- Holds one end of a thin steel cover strip in the end cover of a linear axis.
- Datum: the strip's top face, and the cover's upright face where the strip enters.
- Strip: 62 mm wide, 0.2 thick, reaching 9 into a slit in the cover; above it 2.3 of the slit's height is free.
- Two M5 grub screws come down from the cover's top, 24.5 either side of the middle and 4.5 inside the face. They mustn't dent or turn on the strip.
- Two M4 threads in the cover's face, 16 either side of the middle and 6.3 up. The cover's top edge is at 10.8.
- The strip pulls with about 30 N and is changed now and then.
- 2,000 a year, two on each axis.

The grub screws need something hard between them and the strip, and that piece must not wander in the slit. One angle in 1.2 mm DC01 sheet does both: laser cut, bent once, then phosphated.

The foot is 62 mm wide, as wide as the strip, and spreads the two screws' force across it. At 2 N m each screw presses with about 2 kN, far more than a 30 N pull needs. At 1.2 mm thick, the foot slips into the 2.3 mm above the strip with room to spare.

The upright plate is screwed to the cover by two M4 screws, so the foot stays put while the grub screws turn. It is 41 mm wide, enough for the screws, and ends 0.5 mm below the cover's top edge. The wide part of the foot starts only behind the bend, so the bend itself is just 41 mm long.

CAD program (CadQuery, mm):

```python
"""Strip clamp. Its foot lies on the strip in the cover's slit, under two grub screws; its plate is screwed to the cover at Y = 0."""

import cadquery as cq

BOTH = (-1, 1)
CLEARANCE = {4: 4.5, 5: 5.5, 6: 6.6, 8: 9}
CLAMP_SCREW_X = 16
CLAMP_SCREW_Z = 83.5
STRIP_Z = 77
STRIP_W, STRIP_T, STRIP_TUCK = 62, 0.2, 9
CLAMP_T, CLAMP_R, CLAMP_PLATE_W, CLAMP_TOP, CLAMP_CORNER_R = 1.2, 1.2, 41, 87.5, 3
CLAMP_Z = STRIP_Z + STRIP_T

angle = (
    cq.Workplane("YZ")
    .moveTo(-STRIP_TUCK, 0)
    .lineTo(-CLAMP_R, 0)
    .tangentArcPoint((CLAMP_T, CLAMP_R + CLAMP_T), relative=False)
    .lineTo(CLAMP_T, CLAMP_TOP - CLAMP_Z)
    .lineTo(0, CLAMP_TOP - CLAMP_Z)
    .lineTo(0, CLAMP_T + CLAMP_R)
    .tangentArcPoint((-CLAMP_R, CLAMP_T), relative=False)
    .lineTo(-STRIP_TUCK, CLAMP_T)
    .close()
    .extrude(CLAMP_PLATE_W / 2, both=True)
    .edges("|Y").edges(">Z").fillet(CLAMP_CORNER_R)
)

foot = (
    cq.Workplane("XY")
    .box(STRIP_W, STRIP_TUCK - CLAMP_R - CLAMP_T, CLAMP_T, centered=(True, False, False))
    .translate((0, -STRIP_TUCK, 0))
)

screw_holes = (
    cq.Workplane("XZ", origin=(0, CLAMP_T, 0))
    .pushPoints([(s * CLAMP_SCREW_X, CLAMP_SCREW_Z - CLAMP_Z) for s in BOTH])
    .circle(CLEARANCE[4] / 2)
    .extrude(CLAMP_T)
)

result = angle.union(foot).cut(screw_holes)
```
